Chips slide from a tipped tube down a curved chute. This is the floor between its two side walls, which bolt against it.

Zero is the floor at the tube's outlet. The floor falls at 35°, then bends on a 250 mm radius to level, ending 174.3 further on and 64.4 lower. Chip bodies ride on it; their feet hang up to 0.3 below the body and start 3.5 mm from the middle.

Everything crossing it lies 5.5 under the floor. By the floor's slope there: M4 screws at 35°, where the bend begins 33.4 mm down the slope from zero, and at 31°, M3 at 24° and 4.5°, an air inlet in one wall at 17°, and air jets in both walls at 20°, 13.5° and 7°, which the inlet must feed. The walls have 4 mm locating holes 24.5 mm down the slope from zero and at 1°. Up to 5,000 chips an hour; 60 rails a year.

Chips rub here all day, so the rail is O1 tool steel, milled from flat bar, hardened and blackened. It is 6 wide: the feet begin 3.5 mm from the middle, so they hang free on both sides and only the body touches.

Air has to get from one inlet to six jets. A slot 3 wide is cut right through the rail along the bend, from 22° to 7°, and the two walls close it. That makes a gallery with no long curved drilling. At 10 high, the rail keeps 4 mm of steel above the slot and 3 below.

Two 4 mm dowels are pressed through it and stand 3 mm out of each face. Both walls locate on the same pair, so their edges line up with the floor. Their holes are ground after hardening. The screws pass through clearance holes and clamp all three pieces together.

The part in build123d (millimetres):

```python
"""Chute rail. The floor at the tube's outlet lies at x = 25.7, z = -2.0, not at the origin; it falls toward +x, and z is up."""

import math
from collections import defaultdict
from build123d import *

UP = (0, 0, 1)
FRONT = (0, -1, 0)
BACK = (0, 1, 0)
RIGHT = (1, 0, 0)
CLEARANCE = {2: 2.4, 3: 3.4, 4: 4.5, 5: 5.5, 6: 6.6, 8: 9}  # ISO 273 medium
COUNTERBORE = {2: 4.4, 3: 6.5, 4: 8, 5: 10, 6: 11, 8: 15}
DOWEL_GRIP = 0.02
PART_T = 2.5
TAPE_Y = -210
TAPE_Z = 1040
NOZZLE_R = 100
TRACK_Y = TAPE_Y + NOZZLE_R
CABINET = (0, 0, 0)  # the floor under the cabinet's middle
LOADER = (-450, TRACK_Y, 1105)  # the table's top under the tube's outlet


def span(width, middle=0):
    return middle - width / 2, middle + width / 2


def polar(r, angle, z=0, about=(0, 0)):
    return about[0] + r * math.cos(math.radians(angle)), about[1] + r * math.sin(math.radians(angle)), z


def plus(point, way, times=1):
    return tuple(p + times * w for p, w in zip(point, way))


class Screws:
    """A pattern of like screws: where their heads bear, in a module's coordinates, and the way the heads face. sink is the counterbore's depth."""
    every = defaultdict(list)

    def __init__(self, kind, d, length, module, out, seats, sink=0):
        self.kind, self.d, self.length, self.module, self.out, self.seats, self.sink = kind, d, length, module, out, seats, sink
        like = Screws.every[kind, d, length]
        self.names = [f"{kind} screw M{d}x{length}-{len(like) + k + 1}" for k in range(len(seats))]
        like += [(plus(seat, module), out) for seat in seats]

    def seen_from(self, module):
        return [plus(plus(seat, self.module), module or self.module, -1) for seat in self.seats]

    def nuts(self, stack):
        """Where nuts bear behind a stack of this thickness, and the way they face."""
        return [(plus(seat, self.out, -stack), plus(CABINET, self.out, -1)) for seat in self.seen_from(CABINET)]


class Dowels:
    """A pattern of like ISO 2338 dowels: the copy that they are pressed into, where they leave it, and the way they stand out of it."""
    every = defaultdict(list)
    seen_from = Screws.seen_from

    def __init__(self, d, length, host, module, out, seats, proud=None):
        self.d, self.module, self.out, self.seats, self.proud = d, module, out, seats, proud or length / 2
        self.sunk, like = length - self.proud, Dowels.every[d, length]
        self.names = [f"Dowel {d}x{length}-{len(like) + k + 1}" for k in range(len(seats))]
        like += [(host, plus(plus(seat, module), out, -self.sunk), out) for seat in seats]


TUBE_Z = 22
TILT = 35
TILT_PIVOT = (-25, 0, -30)
PICK_FLOOR = TAPE_Z + 0.5 - PART_T
STEP_DOWN = 0.3  # from the chute to the track, and again to the nest
CHUTE_R = 250
CHUTE_END = 200
CHUTE_Y = 11
TILT_COS, TILT_SIN = math.cos(math.radians(TILT)), math.sin(math.radians(TILT))
CHUTE_WAY, CHUTE_UP = (TILT_COS, 0, -TILT_SIN), (TILT_SIN, 0, TILT_COS)


def docked(x, z, y=0):
    """Where a point of the tilt arm lies when the tube meets the chute."""
    return plus(plus(plus(TILT_PIVOT, CHUTE_WAY, x - TILT_PIVOT[0]), CHUTE_UP, z - TILT_PIVOT[2]), BACK, y)


CHUTE_MOUTH, CHUTE_FLOOR = docked(0.5, TUBE_Z), PICK_FLOOR + 2 * STEP_DOWN - LOADER[2]
CHUTE_KNEE = CHUTE_MOUTH[0] + (CHUTE_MOUTH[2] - CHUTE_FLOOR) * TILT_COS / TILT_SIN


def on_bend(slope, h, y=0):
    """The point at a height over the chute's floor where this falls by slope degrees."""
    x, z, _ = polar(CHUTE_R - h, 270 - slope, 0, (CHUTE_KNEE + CHUTE_R * math.tan(math.radians(TILT / 2)), CHUTE_FLOOR + CHUTE_R))
    return x, y, z


CHUTE_ROOF = 3
ROOF_FLARE = (16, 2.2)
CHUTE_RAIL_W, CHUTE_RAIL_H, CHUTE_RELIEF = 6, 10, 1  # a part's body rides on the rail between the halves, and its leads hang free beside it
CHUTE_HOLES = -(CHUTE_RAIL_H + CHUTE_RELIEF) / 2  # the line of the screws, the dowels and the air gallery
GALLERY_W = 3
GALLERY_SLOPES = (22, 7)
CHUTE_LEG_SCREWS = Screws("Cap", 4, 25, LOADER, FRONT, [on_bend(slope, CHUTE_HOLES, -CHUTE_Y - 4) for slope in (TILT, 31)], 4)
CHUTE_RAIL_DOWELS = Dowels(4, 12, "Chute rail-1", LOADER, BACK, [docked(25, TUBE_Z + CHUTE_HOLES, CHUTE_RAIL_W / 2), on_bend(1, CHUTE_HOLES, CHUTE_RAIL_W / 2)], 3)
CHUTE_SCREWS = Screws("Cap", 3, 16, LOADER, FRONT, [on_bend(slope, CHUTE_HOLES, 3.5 - CHUTE_Y) for slope in (24, 4.5)], 3.5)
LOW, HIGH = (Align.CENTER, Align.CENTER, Align.MIN), (Align.CENTER, Align.CENTER, Align.MAX)
CUT = Mode.SUBTRACT


def at(point, way=UP, across=None):
    """A place whose z points along way and whose x points along across."""
    return Location(Plane(point, x_dir=across or (BACK if way[0] else RIGHT), z_dir=way))


def section_plane(along, level):
    return {"x": Plane.YZ.offset(level), "y": Plane.XZ.offset(-level), "z": Plane.XY.offset(level)}[along]


def push(sketch, along, ends, mode):
    extrude(sketch, amount=abs(ends[1] - ends[0]), dir={"x": RIGHT, "y": BACK, "z": UP}[along], mode=mode)


def prism(along, ends, corners, mode=Mode.ADD):
    """An outline in the other two axes, extruded between ends; a corner's third number is its radius."""
    with BuildSketch(section_plane(along, min(ends))) as outline:
        with BuildLine():
            Polyline(*[c[:2] for c in corners], close=True)
        make_face()
        for u, v, r in [c for c in corners if len(c) == 3]:
            fillet(outline.vertices().sort_by_distance((u, v, 0))[0], r)
    push(outline.sketch, along, ends, mode)


def boss(d, way, length, *starts, mode=Mode.ADD):
    with Locations(*[at(start, way) for start in starts]):
        Cylinder(d / 2, length, align=LOW, mode=mode)


def bore(d, way, length, *starts):
    boss(d, way, length, *starts, mode=CUT)


def clear(*patterns, module=None):
    """Clearance holes for screws, with their counterbores or countersinks."""
    for s in patterns:
        with Locations(*[at(seat, s.out) for seat in s.seen_from(module)]):
            Cylinder(CLEARANCE[s.d] / 2, s.length, align=HIGH, mode=CUT)
            if s.sink:
                Cylinder(COUNTERBORE[s.d] / 2, s.sink, align=LOW, mode=CUT)
            if s.kind == "Countersunk":
                Cone(s.d / 2, 1.12 * s.d, 0.62 * s.d, align=HIGH, mode=CUT)


def pressed(*patterns, module=None):
    for s in patterns:
        bore(s.d - DOWEL_GRIP, plus(CABINET, s.out, -1), s.sunk + 2, *s.seen_from(module))


def chute_band(low, high):
    """The outline between two heights over the chute's floor."""
    over = lambda along, h: plus(plus(CHUTE_MOUTH, CHUTE_WAY, along), CHUTE_UP, h)[::2]
    mouth = lambda h: [over(0, h + ROOF_FLARE[1]), over(ROOF_FLARE[0], h)] if h == CHUTE_ROOF else [over(0, h)]
    edge = lambda h: [*mouth(h), (CHUTE_KNEE + h * math.tan(math.radians(TILT / 2)), CHUTE_FLOOR + h, CHUTE_R - h), (CHUTE_END, CHUTE_FLOOR + h)]
    return edge(low) + edge(high)[::-1]


first, last = GALLERY_SLOPES
with BuildPart() as rail:
    prism("y", span(CHUTE_RAIL_W), chute_band(-CHUTE_RAIL_H, 0))
    with BuildSketch(Plane.XZ):
        with BuildLine(mode=Mode.PRIVATE) as middle:
            ThreePointArc(*[on_bend(slope, CHUTE_HOLES)[::2] for slope in (first, (first + last) / 2, last)])
        SlotArc(middle.wire(), GALLERY_W)
    extrude(amount=CHUTE_RAIL_W, both=True, mode=CUT)
    clear(CHUTE_LEG_SCREWS, CHUTE_SCREWS)
    pressed(CHUTE_RAIL_DOWELS)

result = rail.part
```
